Three suction pads lift work of up to 100 kg under a gantry robot's ram, and this part holds them in a row. Datum is the ram's axis, with y along the row. The pads stand at y = −270, 0 and 270; each has an M16 × 1.5 stem, 26 mm long, which comes up from below, ends in a hose elbow and takes an 8 mm nut on top. Four posts hang it from the plate above, at x = ±65, y = ±172. They end in 30 mm of M10 thread: 14 mm goes into this part, and the 16 mm above it carries an 8.4 mm nut. Turning the posts must level the pads, and the nuts then lock them. Between the two plates are 68 mm for valves and hoses. The worst regular load is 1.1 kN, and long work may put it all on the outer pads. The moving mass should be low. Twenty are needed a year.

Everything here rides on the ram, so weight counts. In 15.88 mm aluminium the 190 × 590 mm plate weighs 4.8 kg; in steel it would be 14 kg.

The thickness also suits both threads. It takes the lower 14 mm of a post's M10 thread, so the posts screw directly into the plate, can be turned to level it and are then locked by their nuts on its top. It leaves 10 mm of the pad's 26 mm stem for its nut.

Each outer pad hangs 98 mm beyond the posts. With half the load on it, the section through the post holes sees 6 × 550 × 98 / (170 × 15.88²) = 7.5 MPa, and the pad sinks by about 0.25 mm, most of it from the bend between the posts. The pad holes are 16.5 mm, a close clearance. The plate is laser-cut, drilled and left bare, with its edges broken so that they cut neither hoses nor hands.

The model, in CadQuery:

```python
"""Lower head plate."""

import cadquery as cq

T16 = 15.88


def grid(xs, ys):
    return [(x, y) for x in xs for y in ys]


def corners(a, b, x=0, y=0):
    return grid((x - a, x + a), (y - b, y + b))


HEAD_W = 190
LOWER_PLATE_L = 590
POSTS = corners(65, 172)
PADS = (-270, 0, 270)
PAD_HOLE_D = 16.5


result = (
    cq.Workplane("XY")
    .rect(HEAD_W, LOWER_PLATE_L)
    .extrude(T16)
    .edges("|Z")
    .fillet(4)
    .faces(">Z")
    .workplane(origin=(0, 0, T16))
    .pushPoints(POSTS)
    .hole(10)
    .faces(">Z")
    .workplane(origin=(0, 0, T16))
    .pushPoints(grid([0], PADS))
    .hole(PAD_HOLE_D)
)
```
